This is the last gear of a small actuator, with its shaft. Positions are along the shaft from the middle of a rack pinion, 5.6 mm wide, that is pressed on from the negative end and must not slip. The shaft runs in plain bores: 2.5 mm from -5.8 to -2.95, 3.5 mm from 2.95 to 5.8, and 2.5 mm from 14.35 to 15.6.

A 10-tooth pinion, module 0.4, 20°, shifted by +0.3, drives it at 6.8 mm between centres, from 11.85 to 14.15, with a ratio of 2.4. A position sensor's rotor from -7.9 to -5.9 has a D bore, 2.5 mm across and 2.0 mm over the flat, and must follow without play. An assembly pin just under 1.1 mm thick, 3 mm off the axis, has to hold the wheel at a set angle. Torque is 0.084 N m at the motor's limit and 0.2 N m when the output is forced by hand. Yearly need: 200,000.

At 0.2 N m a tooth carries 200 / 4.8 = 42 N, which over width, module and form factor makes 42 / (2.1 × 0.4 × 0.26) = 190 MPa at the root. No plain plastic takes that, so the gear is 42CrMo4, hardened to 45 HRC. Metal injection moulding makes teeth, flats and D end in one shot, and nothing has to be pressed together at the wheel.

The wheel has 24 teeth and is 2.2 mm wide. The shaft is 3.4 mm thick up to a shoulder at 2.8, against which the rack pinion is pressed. Two flats, 2.4 mm apart, turn it. Even taken as a 2.4 mm rod, the seat sees only 74 MPa in torsion.

Beyond it a 2.4 mm journal leads to the D end. Two ribs with ramps on its flat bite into the sensor's rotor and take out the play. A 1.1 mm hole in the wheel takes the assembly pin.

The part in CadQuery (millimetres):

```python
"""Output gear."""

import math
import cadquery as cq

DRAFT = 0.5  # degrees
TAPER = math.tan(math.radians(DRAFT))
PLAY = 0.1  # between housing pieces
LEAD_IN = 0.3
PLATE = 1.2  # inner walls
CHEEK_X = 4.6  # inner faces of frame and gear case
PRESSURE_ANGLE = 20
BACKLASH = 0.08  # off each tooth, in modules
ROOT_FILLET = 0.38  # in modules
SHIFT = 0.3  # plus on the small pinions, minus on their wheels
LAST_M = 0.4
OUTPUT_Z = 24
RACK_W = 5.6
OUTPUT_W = 2.2
END_PLAY = 0.1
SHAFT_D, SHAFT_FLATS, JOURNAL_D, SENSOR_FLAT = 3.4, 2.4, 2.4, 1.9
BITE_X, BITE_W, BITE_H = 0.5, 0.4, 0.17  # two ribs on the D end's flat sit 0.07 tight in the sensor's rotor

TIMING_D, WHEEL_TIMING = 1.1, (0, -3.0)
CASE_FLOOR = CHEEK_X + PLATE
LID_INSIDE = 14.35
LID_TOP = 15.6
GEARS_END = LID_INSIDE - END_PLAY
SENSOR_T = 2.1
SENSOR_FACE = -CASE_FLOOR - SENSOR_T


def polar(radius, angle):
    return radius * math.cos(math.radians(angle)), radius * math.sin(math.radians(angle))


def gear_outline(module, teeth, shift=0.0):
    """Involute teeth with rounded roots, each flank an arc; one tooth points along +x."""
    angle = math.radians(PRESSURE_ANGLE)
    pitch_r = module * teeth / 2
    base_r, tip_r, root_r = pitch_r * math.cos(angle), pitch_r + module * (1 + shift), pitch_r - module * (1.25 - shift)
    thickness = module * (math.pi / 2 + 2 * shift * math.tan(angle) - BACKLASH)

    def half_angle(radius):
        roll = math.acos(min(base_r / radius, 1))
        return math.degrees(thickness / (2 * pitch_r) + math.tan(angle) - angle - math.tan(roll) + roll)

    # below the base circle the flanks run radially into the root fillets
    middle_r = (2 * base_r + tip_r) / 3
    base, middle, tip = half_angle(base_r), half_angle(middle_r), half_angle(tip_r)
    fillet = ROOT_FILLET * module
    fillet_r = math.sqrt((root_r + fillet) ** 2 - fillet**2)
    root = base + math.degrees(math.asin(fillet / (root_r + fillet)))
    pitch = 360 / teeth

    outline = cq.Workplane("XY").moveTo(*polar(fillet_r, -base))
    for i in range(teeth):
        a = i * pitch
        outline = (
            outline.lineTo(*polar(base_r, a - base))
            .threePointArc(polar(middle_r, a - middle), polar(tip_r, a - tip))
            .threePointArc(polar(tip_r, a), polar(tip_r, a + tip))
            .threePointArc(polar(middle_r, a + middle), polar(base_r, a + base))
            .lineTo(*polar(fillet_r, a + base))
            .tangentArcPoint(polar(root_r, a + root), relative=False)
            .threePointArc(polar(root_r, a + pitch / 2), polar(root_r, a + pitch - root))
            .tangentArcPoint(polar(fillet_r, a + pitch - base), relative=False)
        )
    return outline.close()


seat, wheel, flat = RACK_W / 2, GEARS_END - OUTPUT_W, SENSOR_FLAT - JOURNAL_D / 2

gear = (
    gear_outline(LAST_M, OUTPUT_Z, -SHIFT)
    .moveTo(*WHEEL_TIMING)
    .circle(TIMING_D / 2)
    .extrude(OUTPUT_W)
    .translate((0, 0, wheel))
)

# shaft and journals
shaft = (
    cq.Workplane("XZ")
    .polyline([
        (0, seat),
        (SHAFT_D / 2, seat),
        (SHAFT_D / 2, CASE_FLOOR),
        (SHAFT_D / 2 + (wheel - CASE_FLOOR) * TAPER, wheel),
        (JOURNAL_D / 2, wheel),
        (JOURNAL_D / 2, LID_TOP - LEAD_IN - PLAY),
        (JOURNAL_D / 2 - LEAD_IN, LID_TOP - PLAY),
        (0, LID_TOP - PLAY),
    ])
    .close()
    .revolve(360, (0, 0, 0), (0, 1, 0))
)
journal = cq.Workplane("XY", origin=(0, 0, -CHEEK_X)).circle(JOURNAL_D / 2).extrude(CHEEK_X - seat)

# the output shaft's seat with two flats
keyed = (
    cq.Workplane("XY")
    .circle(SHAFT_D / 2)
    .extrude(seat, both=True)
    .intersect(cq.Workplane("XY").box(2 * SHAFT_D, SHAFT_FLATS, 2 * seat))
)

# the output shaft's D end
half_flat = math.sqrt((JOURNAL_D / 2) ** 2 - flat**2)
sensor_end = (
    cq.Workplane("XY", origin=(0, 0, SENSOR_FACE - LEAD_IN))
    .moveTo(-half_flat, flat)
    .threePointArc((0, -JOURNAL_D / 2), (half_flat, flat))
    .close()
    .extrude(-CHEEK_X - SENSOR_FACE + LEAD_IN)
    .faces("<Z")
    .edges()
    .chamfer(LEAD_IN)
)

gear = gear.union(shaft).union(keyed).union(journal).union(sensor_end)

for x in (-BITE_X, BITE_X):  # ribs, each with a ramp
    rib = (
        cq.Workplane("YZ", origin=(x, 0, 0))
        .polyline([
            (flat, SENSOR_FACE),
            (flat + BITE_H, SENSOR_FACE + 2 * LEAD_IN),
            (flat + BITE_H, -CHEEK_X),
            (flat, -CHEEK_X),
        ])
        .close()
        .extrude(BITE_W / 2, both=True)
    )
    gear = gear.union(rib)

result = gear
```
